Three places in a robot's wrist need the same short shaft, with a mitre gear on one end and a belt pulley on the other. All distances are from the gear's apex.

Gear: 10 mm bore, 3 mm keyway, from about 13 to 34, key centred at 25. In two of the places another 10 mm shaft runs right through the apex, square to this one; in the third it starts 11 from the apex. Bearings: two 6000, 10 mm bore, from 35 to 43 and from 51 to 59. Between them a lip seal for a 14 mm shaft keeps grease from the belt. Pulley: 10 mm bore, from 64 to 78, keyed at 71.

Worst case: 2.5 N m, with 165 N from the teeth at 16 mm. Speed reaches 4,350 rpm. Make 900 a year.

One shaft for all three places gives 900 equal pieces a year. It is turned from 15 mm C45 bar, with the skin hardened and the running surfaces ground.

- The 14 mm collar between 43 and 51 does two jobs. It sets the bearings apart and is the seal's track. A cone 2 mm long at its outer end leads the lip on without cutting it.
- The journals are ground to 10 k5, which is 0.001 to 0.007 mm over size, so the inner rings are pressed on. The program draws them at 10.01 mm only to show the press.
- The shaft starts at 11 mm and so stays clear of the one that crosses it. It ends flush with the pulley at 78.
- Two key seats, 3 mm wide and 12 long, lie in line at 25 and 71.
- The teeth bend the shaft most at the inner bearing: 165 × 23 = 3,800 N mm, or 39 MPa. Hardened C45 carries that with ease.

Journals and seal track are ground in one holding, so they run true to each other.

CAD program (build123d, mm):

```python
"""Cross shaft."""

from math import radians, tan
from types import SimpleNamespace as Sizes
from build123d import *

LEAD_IN = 0.5
SEAL_CONE = (1, 2)  # its drop and its length
GRIP = 0.01  # a journal is drawn so much over its size to show the press; it is ground to k5, at 10 mm 0.001 to 0.007 over
DRILL_POINT = 140
HUB_KEY = Sizes(wide=3, long=12, sunk=1.8)
BEARINGS = {"6000": (10, 26, 8), "6002": (15, 32, 9), "6003": (17, 35, 10), "6200": (10, 30, 9), "6806": (30, 42, 7),
            "6908": (40, 62, 12), "6912": (60, 85, 13), "6813": (65, 85, 10)}
JOURNAL = {size: bore + GRIP for size, (bore, _, _) in BEARINGS.items()}
WIDTH = {size: wide for size, (_, _, wide) in BEARINGS.items()}
CROSS_SEAL = Sizes(bore=14, d=26, wide=7)
MITRE = Sizes(back=34, key_at=25, hub=6, shim=1)  # from the apex; the shim between hub and bearing is picked to set the backlash
MITRE_BEARING = MITRE.back + MITRE.shim
PULLEY = Sizes(teeth=24, d=37.05, wide=14, rim=2.5, rim_d=42, groove=3.2, deep=2.2, at=64)  # HTD 5M
CARTRIDGE = Sizes(d=40, start=28, flange_d=60, flange=4, pcd=52, m=4, throat=23.5, bearings=(MITRE_BEARING, 51))
CROSS_SHAFT = Sizes(d=10, start=11, end=78)
UP = (0, 0, 1)
FRONT = (1, 0, 0)
CUT = Mode.SUBTRACT


def pair_of(apart, x=0, y=0):
    return [(x - apart / 2, y), (x + apart / 2, y)]


def outline(points):
    """A polygon through (u, v) or (u, v, corner radius)."""
    with BuildSketch(mode=Mode.PRIVATE) as sketch:
        flat = [p[:2] for p in points]
        turning = sum(a[0] * b[1] - a[1] * b[0] for a, b in zip(flat, flat[1:] + flat[:1]))
        Polygon(*(flat if turning > 0 else flat[::-1]), align=None)
        for u, v, radius in (p for p in points if len(p) == 3):
            fillet(sketch.vertices().sort_by_distance((u, v, 0))[0], radius)
    return sketch.sketch


def prism(shape, plane, length, mode=Mode.ADD, taper=0, edge=0):
    """Extrudes a sketch or a list of points from a plane; edge rounds the far end."""
    sketch = outline(shape) if isinstance(shape, list) else shape
    solid = extrude(plane * sketch, length, dir=plane.z_dir, taper=taper, mode=Mode.PRIVATE).solid()
    if edge:
        solid = solid.fillet(edge, solid.faces().sort_by(Axis(plane.origin, plane.z_dir * length))[-1].edges())
    add(solid, mode=mode)


def turned(points, plane=Plane.XY, mode=Mode.ADD):
    """Revolves (radius, height) points about a plane's normal."""
    section = Plane(plane.origin, x_dir=plane.x_dir, z_dir=-plane.y_dir) * outline(points)
    return revolve(section, Axis(plane.origin, plane.z_dir), mode=mode)


def stepped(start, *steps, cones=()):
    """The outside of a shaft through (diameter, end) steps, with a lead-in at each free edge.
    The diameters in cones end in a flat cone, over which a seal's lip comes on."""
    points = []
    for k, (d, end) in enumerate(steps):
        before = steps[k - 1][0] if k else 0
        after = steps[k + 1][0] if k + 1 < len(steps) else 0
        r, (drop, long) = d / 2, SEAL_CONE if d in cones else (LEAD_IN, LEAD_IN)
        first = [(r - drop, start), (r, start + long)] if k == 0 else [(r - LEAD_IN, start), (r, start + LEAD_IN)]
        points += first if d - before > 4 * LEAD_IN else [(r, start)]
        points += [(r, end - long), (r - drop, end)] if d - after > 4 * LEAD_IN else [(r, end)]
        start = end
    return points


def shaft(points, plane=Plane.XY):
    turned([(0, points[0][1]), *points, (0, points[-1][1])], plane)


def slotted(plane, start, end, d, depth):
    """A slot whose round ends lie about two spots."""
    return Sizes(kind="slot", plane=plane, spots=[start, end], d=d, depth=depth)


def key_seat(key, d, middle):
    """On the +X side of a shaft along Z."""
    along = Plane((d / 2, 0, 0), x_dir=UP, z_dir=FRONT)
    return slotted(along, *pair_of(key.long - key.wide, middle), key.wide, key.sunk)


def hole_profile(holes):
    """Half the section of one hole or bore, from its mouth down."""
    if holes.kind == "bore":
        points, top = [], 0
        for (d, depth), lead in zip(holes.steps, holes.chamfers):
            points += [(d / 2 + lead, -top), (d / 2, -top - lead)] if lead else [(d / 2, -top)]
            points.append((d / 2, -depth))
            top = depth
        return [(0, 0), *points, (0, -top)]
    r, core = holes.d / 2, holes.core / 2
    points = [(holes.sink_d / 2, 0), (holes.sink_d / 2, -holes.sink)] if holes.sink else []
    points += [(r, -holes.sink), (r, -holes.depth)]
    if holes.through:
        return [(0, 0), *points, (0, -holes.depth)]
    if core < r:
        points += [(core, -holes.depth), (core, -holes.drill)]
    return [(0, 0), *points, (0, -holes.drill - core / tan(radians(DRILL_POINT / 2)))]


def slot_outline(slot):
    start, end = (Vector(spot) for spot in slot.spots)
    with BuildSketch(mode=Mode.PRIVATE) as sketch:
        SlotCenterPoint((start + end) / 2, end, slot.d)
    return sketch.sketch


def machine(*features):
    """Cuts hole patterns, bores and slots into the piece that is being built."""
    for feature in features:
        if feature.kind == "slot":
            prism(slot_outline(feature), feature.plane.offset(-feature.depth), feature.depth + LEAD_IN, CUT)
            continue
        cutter = turned(hole_profile(feature), mode=Mode.PRIVATE)
        with Locations(feature.plane), Locations(*feature.spots):
            add(cutter, mode=CUT)


def round_piece(outside, *features):
    """A turned outside with its bores and holes."""
    with BuildPart() as piece:
        shaft(outside)
        machine(*features)
    return piece.part


CROSS_COLLAR = (CARTRIDGE.bearings[0] + WIDTH["6000"], CARTRIDGE.bearings[1])
CROSS_SHAFT_OUTSIDE = stepped(CROSS_SHAFT.start, (JOURNAL["6000"], CROSS_COLLAR[0]), (CROSS_SEAL.bore, CROSS_COLLAR[1]), (JOURNAL["6000"], CROSS_SHAFT.end),
                              cones=[CROSS_SEAL.bore])
CROSS_KEYS_AT = (MITRE.key_at, PULLEY.at + PULLEY.wide / 2)
CROSS_KEYS = [key_seat(HUB_KEY, CROSS_SHAFT.d, at) for at in CROSS_KEYS_AT]

result = round_piece(CROSS_SHAFT_OUTSIDE, *CROSS_KEYS)
```
